All air for a 25.4 cc two-stroke at 7,500 rpm, about 3.2 litres a second, passes through this element. It lies in a cup with an opening of 63.2 × 53.2 mm and 9.6 mm corners, round a central post of 10.5 mm, on four pegs 8 mm below the cup's rim; another 7 mm is free above the rim, except in the middle, where a dish in the cover, 26.3 mm across, comes down to the rim. Dust and leaf litter arrive from above, and petrol mist blows back from below. Users take it out by hand, wash it and put it back. Yearly need: 30,000.

The element must be washable and seal without a frame. Open-cell polyurethane foam, oiled to catch fine dust, does both, and a steel-rule die cuts it from sheet.

It is 8 mm thick, so it fills the cup from the pegs to the rim and leaves the space above free for air to spread. The outline is 65.2 × 55.2 mm, 1 mm larger than the cup on every side. The squeeze presses the edge on the wall, so dust can't pass round it. The 9 mm hole grips the 10.5 mm post in the same way.

The cover's dish shuts off the foam round the post. About 2,740 mm² stays open to the flow: 3.2 litres a second / 2,740 mm² = 1.2 m/s.

CAD program (OpenSCAD, mm):

```openscad
// Filter foam.

$fn = 96;

eps = 0.01;

filter = [2 * 38, 2 * 33, 16];  // length, width, corner radius
foam_t = 8;

length = filter[0];
width = filter[1];
radius = filter[2];
inset = 5.4;  // oversize, so that no dust passes its edges

module rounded_rect(size, r) {
    offset(r = r)
        square([size[0] - 2 * r, size[1] - 2 * r], center = true);
}

difference() {
    linear_extrude(height = foam_t)
        rounded_rect([length - 2 * inset, width - 2 * inset], radius - inset);

    translate([0, 0, -eps])
        cylinder(h = foam_t + 2 * eps, d = 2 * 4.5);
}
```
